Design the bar that passes current from a motor's brushes to its coils. Three surround a hub, so the yearly need is 1,500,000. Datum: the hub's axis and the collar face on which the tags lie, at the floor of their slots; distances from the collar start at this face.

- Hub barrel: 3.6 mm diameter, 5.35 mm long from the collar. Ribs 0.3 mm wide separate the bars near the collar.
- A clamping ring of 4.31 mm bore must hold them 0.09 mm tight, as far as 2.4 mm from the collar.
- Slots 1.1 mm wide lead outward through collar and ring. Between them the collar, 4.4 mm in diameter, stands 0.85 mm past the datum face; the ring's slots end 0.8 mm past it.
- Outside, coil ends and a ring varistor, 6 mm inside and 8.5 mm outside, are soldered on.
- Two carbon brushes, 1.4 mm wide around the hub, press from opposite sides, 2.75 to 4.55 mm from the collar.
- Current: 0.18 A running, 0.6 A stalled, at up to 8,750 rpm.

Copper carries the current, solders well and forms cold. The piece is blanked from 0.4 mm strip, then one stroke curves it and stands its tag up, so bar and solder tag need no joint.

The thickness brings the outside to 4.4 mm, which gives the ring its 0.09 mm of grip. The bar spans 104°. That leaves gaps of 16°, or 0.6 mm at the surface, wide enough for the ribs. A 1.4 mm brush bridges such a gap, so it never loses contact.

The tag is 0.8 mm wide, with 0.15 mm of room on each side in its slot. It reaches 4.4 mm from the axis, just past the varistor's edge. Its bend has an inside radius of 0.4 mm, one thickness, to avoid cracks. The bar is 5.2 mm long and ends beyond the brush track.

CAD program (FreeCAD, mm):

```python
"""Commutator segment. One of the commutator's three bars, centred on +X; its tag lies on Z = 0."""

import math

import FreeCAD as App
import Part
from FreeCAD import Vector

EDGE_BREAK = 0.15
DIMPLE_AT = -3.5
MAGNET_LENGTH = 12
BUSH_LENGTH = 2
SHIM_THICKNESS = 0.25
END_FLOAT = 0.3
REAR_BUSH_AT = -25.4
LAMINATIONS = 18
LAMINATION_THICKNESS = 0.5
NECK_HEIGHT = 1.75
STACK_LENGTH = LAMINATIONS * LAMINATION_THICKNESS
STACK_MIDDLE_AT = DIMPLE_AT - MAGNET_LENGTH / 2
STACK_AT = STACK_MIDDLE_AT - STACK_LENGTH / 2
COMMUTATOR_D, SEGMENT_THICKNESS, SEGMENT_ANGLE = 4.4, 0.4, 104
HUB_D = COMMUTATOR_D - 2 * SEGMENT_THICKNESS
HUB_COLLAR = 0.8
HUB_NECK = 1.1
TAG_WIDTH = 0.8
TAG_REACH = 4.4
TAG_BEND_R = 0.4
TAG_NECK = 1
HUB_AT = STACK_AT - NECK_HEIGHT - HUB_NECK
HUB_LENGTH = HUB_AT - (REAR_BUSH_AT + BUSH_LENGTH + END_FLOAT / 2 + SHIM_THICKNESS)
SEGMENT_LENGTH = HUB_LENGTH - HUB_COLLAR - EDGE_BREAK

t, inner = SEGMENT_THICKNESS, HUB_D / 2

# Both bend radii share one centre
bend = Vector(inner + t + TAG_BEND_R, 0, t + TAG_BEND_R)
diagonal = Vector(-math.sqrt(0.5), 0, -math.sqrt(0.5))

tag_top = Vector(bend.x, 0, t)
bar_outside = Vector(inner + t, 0, bend.z)
bar_inside = Vector(inner, 0, bend.z)
tag_bottom = Vector(bend.x, 0, 0)

profile = Part.Wire([
    Part.makePolygon([tag_bottom, Vector(TAG_REACH, 0, 0), Vector(TAG_REACH, 0, t), tag_top]).Edges[0],
    Part.LineSegment(Vector(TAG_REACH, 0, 0), Vector(TAG_REACH, 0, t)).toShape(),
    Part.LineSegment(Vector(TAG_REACH, 0, t), tag_top).toShape(),
    Part.Arc(tag_top, bend + diagonal * TAG_BEND_R, bar_outside).toShape(),
    Part.LineSegment(bar_outside, Vector(inner + t, 0, SEGMENT_LENGTH)).toShape(),
    Part.LineSegment(Vector(inner + t, 0, SEGMENT_LENGTH), Vector(inner, 0, SEGMENT_LENGTH)).toShape(),
    Part.LineSegment(Vector(inner, 0, SEGMENT_LENGTH), bar_inside).toShape(),
    Part.Arc(bar_inside, bend + diagonal * (TAG_BEND_R + t), tag_bottom).toShape(),
])
face = Part.Face(profile)
face.rotate(Vector(0, 0, 0), Vector(0, 0, 1), -SEGMENT_ANGLE / 2)
segment = face.revolve(Vector(0, 0, 0), Vector(0, 0, 1), SEGMENT_ANGLE)

for y in (TAG_WIDTH / 2, -TAG_WIDTH / 2 - TAG_REACH):
    segment = segment.cut(Part.makeBox(2 * TAG_REACH, TAG_REACH, TAG_NECK, Vector(-TAG_REACH, y, 0)))

result = segment.removeSplitter()
Part.show(result)
```
